Between a slide and the knob above it, a bare screw stem is in plain view. The stem needs a cover that also passes end load from the knob to the slide.

- The stem is 5.96 mm across and turns with the knob.
- Below, the part faces the end of a bronze bush of 6 mm bore. That end lies 2 mm down inside a 10 mm hole in the slide.
- Above is the flat underside of the knob's hub, 18 mm across and 37.1 mm from the bush. The hub is of aluminium 6061-T6, and its bore opens to 7 mm at this face.
- When the slide is screwed hard against its lower stop, the knob presses down with up to 750 N.
- Fingers touch it daily, and it must stay bright without a coating.
- 120 a year.

A plain tube does it. I turn it from stainless 303, which cuts cleanly and stays bright under fingers without plating.

The length is 37 mm in a gap of 37.1 mm. The remaining 0.1 mm lets the knob turn without rubbing, and closes as soon as the knob pushes down.

The foot has to enter the 10 mm hole to reach the bush, so the outside is 8 mm, with 1 mm of air all round. The bore is 6.1 mm and slips over the stem.

That leaves a wall of 0.95 mm and an area of 21 mm². With 750 N the tube sees about 36 MPa, far below what the steel bears, and it is much too short to buckle. The outer edges are broken by 0.2 mm: enough for fingers, while 0.75 mm of the wall still bears on the bush. Against the knob, outside the 7 mm mouth of its bore, 0.3 mm bears. That is 6.9 mm² and about 109 MPa, which the hub's aluminium takes, as it yields near 275 MPa.

CAD program (CadQuery, mm):

```python
"""Height sleeve."""

import cadquery as cq

STEM_D = 6
SLEEVE_D = 8
SLEEVE_L = 37


def tube(outside, bore, length, edge=0.3):
    """A turned ring on z = 0 with its outer edges broken."""
    return (
        cq.Workplane("XY")
        .circle(outside / 2)
        .extrude(length)
        .faces("<Z or >Z")
        .edges()
        .chamfer(edge)
        .cut(cq.Workplane("XY").circle(bore / 2).extrude(length))
    )


SLEEVE_BORE = STEM_D + 0.1

result = tube(SLEEVE_D, SLEEVE_BORE, SLEEVE_L, 0.2)
```
